This cover closes the gear pocket of a hydraulic fan motor and carries the motor on its bracket. Datum: joint face z = 0, shaft axis x = y = 0, z toward the fan.

- Body: end radii 49.5 mm about x = 15, port pads at y = ±43.4. M10 screws with 16 mm heads enter from the fan side at (-13.5, ±30); others come through the body at (43.5, ±30) and reach z = 13. Two 6 mm dowels at (16, ±34) stand out 7 mm.
- Bracket: SAE J744 A, face at z = 14, spigot 82.55 x 6.35, M10 bolts at (0, ±53.2).
- Round the 18 mm shaft: a 30 x 6 seal from z = 4.2, backed by a 1.2 mm circlip, and a 35 x 7 dust seal from z = 13.95.

Oil at 250 bar pushes with up to 89 kN. Grit flies outside. Stay within 130 x 145 mm across. We need 4,000 a year.

Spigot, ears and seal seats in one piece suit a gravity die casting in A356, heat treated to T6 and turned where it fits its neighbours. Rim and neck have 1.5° of draft.

The plate is 10.2 mm thick, on a 3.8 mm neck that follows the body's outline. The screws from the body thread right through both, so they hold over almost 13 mm. The front screws bear at z = 14 in 22 mm seats that break through the spigot's edge; the 16 mm heads stay inside its circle.

The body's pads lie 9.8 mm from the mounting bolts' axes. That leaves room for socket heads, so the ears are spot-faced 21.5 mm wide behind, and 9.2 mm of metal remains under each bolt.

The seal bores step down from 35 to 30 to 19.5 mm, so everything enters from the fan side. 30° lead-ins protect the seals, and a 31.4 mm groove holds the circlip.

CAD program (FreeCAD, mm):

```python
"""Flange."""

import FreeCAD as App
import Part
from FreeCAD import Vector
from math import acos, asin, atan2, cos, degrees, radians, sin, sqrt, tan

CENTRES = 32
MESH_X = CENTRES / 2
BODY_R = 49.5
BODY_X = 15
SCREW_DX, SCREW_Y, LOBE_R, LOBE_BLEND = 28.5, 30, 10, 20
PAD_Y, PAD_W, PAD_EDGE_R, PAD_FOOT_R = 43.4, 47, 1.5, 2.2
NEAR_SCREWS = [(BODY_X - SCREW_DX, s * SCREW_Y) for s in (1, -1)]
FAR_SCREWS = [(BODY_X + SCREW_DX, s * SCREW_Y) for s in (1, -1)]
SCREW_D = 10
SCREW_HOLE = 10.5
DOWELS = [(MESH_X, s * 34) for s in (1, -1)]
DOWEL_D = 6
DOWEL_DEPTH = 9
DOWEL_DRILL = DOWEL_D - 0.2
POINT_ANGLE = 140
LEAD, LEAD_ANGLE = 0.5, 30  # lead-in of the bores that seals enter
SPIGOT_D, SPIGOT_H, SPIGOT_CHAMFER = 82.55, 6.35, 0.8
MOUNT_PITCH, MOUNT_HOLE, MOUNT_SEAT_D, MOUNT_SEAT_DEPTH = 106.4, 11.1, 21.5, 1  # for M10 socket screws on washers
MOUNTS = [(0, s * MOUNT_PITCH / 2) for s in (1, -1)]
NECK_L, FACE_Z, NECK_FILLET, EDGE_R = 3.8, 14, 1.6, 1
DRAFT = 1.5  # on the plate's rim and the neck
NOSE_Z = FACE_Z + SPIGOT_H
PLATE_R, SPAN, EAR_R, FLANK_ANGLE = 47.5, 130, 12, 32
FAR_MARGIN = 3  # the plate's rim round the idler side
NOTCH_R, NOTCH_Y, NOTCH_DEPTH = 7.7, 31.2, 3.3
RECESS_R, RECESS_W, RECESS_DEPTH, RECESS_DRAFT = 29, 12, 4.5, 15
NEAR_SINK_D = 22
DUST_D = 35
DUST_W = 7
DUST_PROUD = 0.6
DUST_Z = NOSE_Z + DUST_PROUD - DUST_W
SHAFT_HOLE, LIP_D, LIP_W, LIP_Z = 19.5, 30, 6, 4.2
CLIP_GROOVE_D = 31.4
CLIP_GROOVE_W = 1.3
CLIP_Z = LIP_Z + LIP_W + 0.3


def polar(r, angle, x=0, y=0):
    return (x + r * cos(radians(angle)), y + r * sin(radians(angle)))


def point_length(d, angle=POINT_ANGLE):
    return d / 2 / tan(radians(angle / 2))


def turned(outline):
    """A solid of revolution about Z from (diameter, z) corners."""
    points = [Vector(d / 2, 0, z) for d, z in outline]
    face = Part.Face(Part.makePolygon(points + points[:1]))
    return face.revolve(Vector(0, 0, 0), Vector(0, 0, 1), 360)


def drilling(*steps, point=POINT_ANGLE):
    """A stepped hole down from z = 0, as (diameter, depth) steps; the last ends in a drill's point."""
    outline, top = [(0, 0)], 0
    for d, depth in steps:
        outline += [(d, -top), (d, -depth)]
        top = depth
    return turned(outline + [(0, -top - point_length(d, point))])


def lead_in(d, lead=LEAD):
    depth = lead / tan(radians(LEAD_ANGLE))
    return turned([(0, 0), (d + 2 * lead, 0), (d, -depth), (0, -depth)])


def arc_outline(arcs, z, inset):
    """A closed wire of (centre, radius, start, end) arcs and the lines between them, drawn in by inset.

    It runs counter-clockwise; the arcs that turn clockwise are hollow."""
    curves = []
    for (x, y), r, start, end in arcs:
        r += inset if end < start else -inset
        curves.append([Vector(*polar(r, a, x, y), z) for a in (start, (start + end) / 2, end)])
    edges = []
    for points, following in zip(curves, curves[1:] + curves[:1]):
        edges.append(Part.Arc(*points).toShape())
        if points[2].distanceToPoint(following[0]) > 1e-6:
            edges.append(Part.LineSegment(points[2], following[0]).toShape())
    return Part.Wire(edges)


def body_section(z, inset=0):
    """Each quarter runs from the round end through a blend and a screw lobe up to the pad."""
    reach, a, b = sqrt(SCREW_DX**2 + SCREW_Y**2), BODY_R + LOBE_BLEND, LOBE_R + LOBE_BLEND
    turn = degrees(acos(SCREW_DX / reach) - acos((a**2 + reach**2 - b**2) / (2 * a * reach)))
    lobe, blend = FAR_SCREWS[0], polar(a, turn, BODY_X)
    lean = degrees(atan2(blend[1] - lobe[1], blend[0] - lobe[0]))
    rise, radii = PAD_Y - SCREW_Y - LOBE_R, PAD_FOOT_R + PAD_EDGE_R
    tilt = degrees(asin((radii - rise) / radii))
    top = (BODY_X + PAD_W / 2 - PAD_EDGE_R, PAD_Y - PAD_EDGE_R)
    foot = polar(radii, tilt, *top)
    quarter = [
        (blend, LOBE_BLEND, 180 + turn, 180 + lean),
        (lobe, LOBE_R, lean, 90),
        (foot, PAD_FOOT_R, 270, 180 + tilt),
        (top, PAD_EDGE_R, tilt, 90),
    ]
    half = [((BODY_X, 0), BODY_R, -turn, turn)] + quarter
    half += [((2 * BODY_X - x, y), r, 180 - end, 180 - start) for (x, y), r, start, end in reversed(quarter)]
    other = [((2 * BODY_X - x, -y), r, start + 180, end + 180) for (x, y), r, start, end in half]
    return arc_outline(half + other, z, inset)


def plate_outline(z, inset=0):
    """Round at the shaft end, with straight flanks to the two ears, and following the body round the idler."""
    ear_y = SPAN / 2 - EAR_R
    ear_x = (PLATE_R - EAR_R - ear_y * sin(radians(FLANK_ANGLE))) / cos(radians(FLANK_ANGLE))
    circles = [((0, 0), PLATE_R), ((-ear_x, ear_y), EAR_R), ((ear_x, ear_y), EAR_R),
               (FAR_SCREWS[0], LOBE_R + FAR_MARGIN), ((BODY_X, 0), BODY_R + FAR_MARGIN)]
    out = []  # the direction in which each flank faces
    for ((x1, y1), r1), ((x2, y2), r2) in zip(circles, circles[1:]):
        way = Vector(x2 - x1, y2 - y1, 0)
        out.append(degrees(atan2(way.y, way.x) + acos((r1 - r2) / way.Length)))
    side = [(c, r, end, start) for (c, r), start, end in zip(circles[1:-1], out, out[1:])]
    arcs = [(*circles[0], out[0], 360 - out[0])]
    arcs += [((x, -y), r, -end, -start) for (x, y), r, start, end in side]
    arcs += [(*circles[-1], -out[-1], out[-1])]
    arcs += reversed(side)
    return arc_outline(arcs, z, inset)


def drafted(outline, z, depth):
    """A solid down from the outline at z, narrowing by the draft."""
    return Part.makeLoft([outline(z), outline(z - depth, depth * tan(radians(DRAFT)))], True, True)


def flange_casting(stock=0):
    """The flange as it leaves the die, with stock on the joint face, the mounting face and the spigot."""
    notch_x = (NOTCH_Y * sin(radians(FLANK_ANGLE)) - PLATE_R) / cos(radians(FLANK_ANGLE))
    plate = drafted(plate_outline, FACE_Z + stock, FACE_Z + stock - NECK_L)
    rim = [e for e in plate.Edges if abs(e.CenterOfMass.z - NECK_L) < 1e-6]
    plate = plate.makeFillet(EDGE_R, rim)
    neck = drafted(body_section, NECK_L, NECK_L + stock)
    flange = plate.fuse(neck).removeSplitter()
    underside = [f for f in flange.Faces
                 if isinstance(f.Surface, Part.Plane) and abs(f.CenterOfMass.z - NECK_L) < 1e-6][0]
    foot = [w for w in underside.Wires if not w.isSame(underside.OuterWire)][0]
    flange = flange.makeFillet(NECK_FILLET, foot.Edges)
    for y in (NOTCH_Y, -NOTCH_Y):
        flange = flange.cut(Part.makeCone(NOTCH_R + 0.3, NOTCH_R, NECK_L + NOTCH_DEPTH, Vector(notch_x, y, 0)))
    spigot = SPIGOT_D + 2 * stock
    flange = flange.fuse(
        turned([(0, FACE_Z), (spigot + stock, FACE_Z), (spigot, NOSE_Z + stock), (0, NOSE_Z + stock)])
    ).removeSplitter()
    floor, slope = NOSE_Z - RECESS_DEPTH, tan(radians(RECESS_DRAFT))
    narrow, wide = RECESS_W - 2 * RECESS_DEPTH * slope, RECESS_W + 2 * 2 * slope
    recess = turned([(2 * RECESS_R - narrow, floor), (2 * RECESS_R + narrow, floor),
                     (2 * RECESS_R + wide, NOSE_Z + 2), (2 * RECESS_R - wide, NOSE_Z + 2)])
    corners = [e for e in recess.Edges
               if isinstance(e.Curve, Part.Circle) and abs(e.CenterOfMass.z - floor) < 1e-6]
    return flange.cut(recess.makeFillet(2, corners))


flange = flange_casting()
nose = [e for e in flange.Edges
        if isinstance(e.Curve, Part.Circle)
        and abs(e.Curve.Radius - SPIGOT_D / 2) < 1e-6
        and abs(e.CenterOfMass.z - NOSE_Z) < 1e-6]
flange = flange.makeChamfer(SPIGOT_CHAMFER, nose)

# seats of the dust seal, the circlip and the shaft seal
seats = drilling((DUST_D, NOSE_Z - DUST_Z), (LIP_D, NOSE_Z - LIP_Z), (SHAFT_HOLE, NOSE_Z + 1))
flange = flange.cut(seats.translated(Vector(0, 0, NOSE_Z)))
flange = flange.cut(lead_in(DUST_D).translated(Vector(0, 0, NOSE_Z)))
flange = flange.cut(lead_in(LIP_D).translated(Vector(0, 0, DUST_Z)))
flange = flange.cut(Part.makeCylinder(CLIP_GROOVE_D / 2, CLIP_GROOVE_W, Vector(0, 0, CLIP_Z)))

# the near screws' seats break through the spigot; the far screws' threads go right through
for x, y in NEAR_SCREWS:
    flange = flange.cut(Part.makeCylinder(NEAR_SINK_D / 2, SPIGOT_H + 1, Vector(x, y, FACE_Z)))
    flange = flange.cut(Part.makeCylinder(SCREW_HOLE / 2, NOSE_Z + 2, Vector(x, y, -1)))
for x, y in FAR_SCREWS:
    flange = flange.cut(Part.makeCylinder(SCREW_D / 2, NOSE_Z + 2, Vector(x, y, -1)))

# mounting holes, spot-faced behind the ears
for x, y in MOUNTS:
    flange = flange.cut(Part.makeCylinder(MOUNT_SEAT_D / 2, NECK_L + MOUNT_SEAT_DEPTH, Vector(x, y, 0)))
    flange = flange.cut(Part.makeCylinder(MOUNT_HOLE / 2, NOSE_Z + 2, Vector(x, y, -1)))

dowel_hole = drilling((DOWEL_D, DOWEL_DEPTH - 1), (DOWEL_DRILL, DOWEL_DEPTH))
dowel_hole = dowel_hole.rotated(Vector(0, 0, 0), Vector(1, 0, 0), 180)
for x, y in DOWELS:
    flange = flange.cut(dowel_hole.translated(Vector(x, y, 0)))

result = flange.removeSplitter()
Part.show(result)
```
